- Joins a drone's landing leg to the flat underside of a die-cast aluminium beam.
- Datum: where the leg's upright axis meets that underside; x points outboard along the arm.
- Leg: aluminium tube, 22 mm outside, which ends 12 mm below the beam. It must come out for renewal.
- Arm fork: from x = -3 mm outward it hangs below the beam, by nearly 4 mm within 27 mm to each side of the leg's axis.
- The beam can take threads up to 11 mm deep inboard of the fork.
- Landing load: 530 N up, at a foot 84 mm aside of the leg's axis, with 80 N of drag at the ground 405 mm below. Together that is at most 77 N m.
- Exposed to rain, fertiliser dust and stones.
- 8,000 a year, all alike.

Bending governs, and the fork keeps screws away from the outboard side. So three M5 screws stand round the inboard half of the tube, at x = -11 and -29 mm.

The top is cut back by 4 mm from x = -4 mm outward, which clears the fork. If the socket tips over that edge, the far screw has a lever of 25 mm and takes 77 / 0.025 = 3.1 kN. Its preload must stay above that.

The tube enters a 22.1 mm bore for 28 mm and ends on a shoulder, so landing force doesn't pass through the cross bolt. That M4 bolt only retains the leg, and its thread is in the socket itself.

I forge the body in 6061-T6; at 8,000 a year the die pays, and little is left to machine. An upright band with 2° of draft runs into a 10° taper. Only the top, the bore and the holes are milled. Anodising protects it.

The model, in build123d:

```python
"""Leg socket. Three screws stand round the tube, which ends on a shoulder; a level landing at 1.5 m/s pulls the worst of them with 3 kN, under its preload."""

import math
from collections import namedtuple
from build123d import *

FORGE_DRAFT = 2
ARM_Z = 430
RAIL_H = 50
FRAME_LOW = ARM_Z - RAIL_H / 2
STOCK = 1  # on forged faces that are machined
LEG_D = 22
LEG_X = 146
LEG_Y = 229
LEG = [(LEG_X, LEG_Y, 393), (LEG_X, LEG_Y, 311), (184, 299, 120)]  # top, bend, knee
LEG_SOCKET, LEG_BAND, LEG_SOCKET_H, LEG_DRAFT = [(22, 22, 21), (-15, 30, 8), (-39.5, 6, 7)], 12, 40, 10  # half its outline, the upright band at its top, its height and its taper
LEG_SCREWS, LEG_SCREW_SEAT = [(-11, -17.5), (-11, 17.5), (-29, 0)], 30
LEG_STEP, LEG_BOLT_Z, LEG_SEAT = (-4, -4), 378, 15  # the top is cut back under the fork
Y = Vector(0, 1, 0)
Z = Vector(0, 0, 1)
CUT = Mode.SUBTRACT
PITCH = {3: 0.5, 4: 0.7, 5: 0.8, 6: 1, 8: 1.25, 12: 1.75}
Hole = namedtuple("Hole", "at way d depth kind", defaults=["drill"])  # kind: drill, through, flat, ream, ream blind, tap, tap through


def tan(a):
    return math.tan(math.radians(a))


def grown(points, grow):
    """A polygon's corners, and the radii that some of them have, with every side moved outward by so much."""
    c = [Vector(*p[:2]) for p in points]
    sides = list(zip(c, c[1:] + c[:1]))
    ways, out = [(b - a).normalized() for a, b in sides], grow * math.copysign(1, sum(a.cross(b).Z for a, b in sides))
    return [(*tuple(at + (a + b).cross(Z) * (out / (1 + a.dot(b))))[:2], *[r + out * math.copysign(1, a.cross(b).Z) for r in p[2:]]) for p, at, a, b in zip(points, c, ways[-1:] + ways, ways)]


def outline(points, r=0, grow=0):
    """A polygon, grown by so much; a third number rounds that corner, r rounds all."""
    points = grown(points, grow) if grow else points
    with BuildSketch() as s:
        Polygon(*[p[:2] for p in points], align=None)
        for p in points:
            if len(p) > 2:
                fillet(s.vertices().sort_by_distance((*p[:2], 0))[0], p[2])
        if r:
            fillet(s.vertices(), r)
    return s.sketch


def slab(points, low, high, plane=Plane.XY, mode=Mode.ADD, r=0, grow=0):
    return extrude(plane.offset(low) * outline(points, r, grow), high - low, dir=plane.z_dir, mode=mode)


def square(xs, ys):
    return [(xs[0], ys[0]), (xs[1], ys[0]), (xs[1], ys[1]), (xs[0], ys[1])]


def block(xs, ys, zs, mode=Mode.ADD, r=0):
    return slab(square(xs, ys), *zs, mode=mode, r=r)


def turned(profile, at=(0, 0, 0), way=Z, mode=Mode.ADD):
    """Revolves a profile of (radius, length along the axis)."""
    plane = Plane(at, z_dir=way)
    revolve(plane * (Plane.XZ * outline(profile)), Axis(at, way), mode=mode)


def drill(holes):
    """Cuts holes; threads are plain, the drill runs out under blind threads and fits, and reamed mouths are chamfered."""
    tools = []
    for h in holes:
        r, plane = h.d / 2, Plane(h.at, z_dir=h.way)
        mouth = [(r + 0.3, 0), (r, 0.3)] if h.kind.startswith("ream") else [(r, 0)]
        end = [(r - PITCH[h.d] / 2, h.depth + k * PITCH[h.d]) for k in (0, 3)] if h.kind == "tap" else [(r, h.depth + 2)] * (h.kind == "ream blind")
        profile = [(0, 0), *mouth, (r, h.depth), *end, (0, end[-1][1] if end else h.depth)]
        tools.append(Solid.revolve(Face(Wire.make_polygon([on(plane, a, 0, b) for a, b in profile])), 360, Axis(h.at, h.way)))
    add(tools, mode=CUT)


def on(plane, x, y, z):
    return plane.from_local_coords((x, y, z))


def leg_socket_holes():
    bolt, low, wide = LEG_BOLT_Z - FRAME_LOW, -LEG_SOCKET_H, LEG_SOCKET[1][1]
    holes = [Hole((x, y, low), Z, d, depth, kind) for x, y in LEG_SCREWS for d, depth, kind in ((5.5, LEG_SOCKET_H, "through"), (9, LEG_SOCKET_H - LEG_SCREW_SEAT, "flat"))]
    return holes + [Hole((0, wide, bolt), -Y, 8, wide - LEG_SEAT, "flat"), Hole((0, LEG_SEAT, bolt), -Y, 4.5, 5, "through"), Hole((0, -wide, bolt), Y, 4, wide - LEG_D / 2, "tap through")]


def leg_socket_forging():
    plan, band = [*LEG_SOCKET, *[(x, -y, r) for x, y, r in LEG_SOCKET[::-1]]], LEG_BAND * tan(FORGE_DRAFT)
    rings = ((STOCK, STOCK * tan(FORGE_DRAFT)), (-LEG_BAND, -band), (-LEG_SOCKET_H, -band - (LEG_SOCKET_H - LEG_BAND) * tan(LEG_DRAFT)))
    with BuildPart() as p:
        loft([Plane.XY.offset(z) * outline(plan, grow=grow) for z, grow in rings], ruled=True)
    return p.part


low, end, r = -LEG_SOCKET_H, LEG[0][2] - FRAME_LOW, LEG_D / 2 + 0.05
with BuildPart() as p:
    add(leg_socket_forging())
    block((-50, 40), (-40, 40), (0, 5), CUT)
    block((LEG_STEP[0], 40), (-40, 40), (LEG_STEP[1], 0), CUT)
    turned([(0, low), (r + 0.3, low), (r, low + 0.3), (r, end), (0, end)], mode=CUT)
    drill(leg_socket_holes())

result = p.part
```
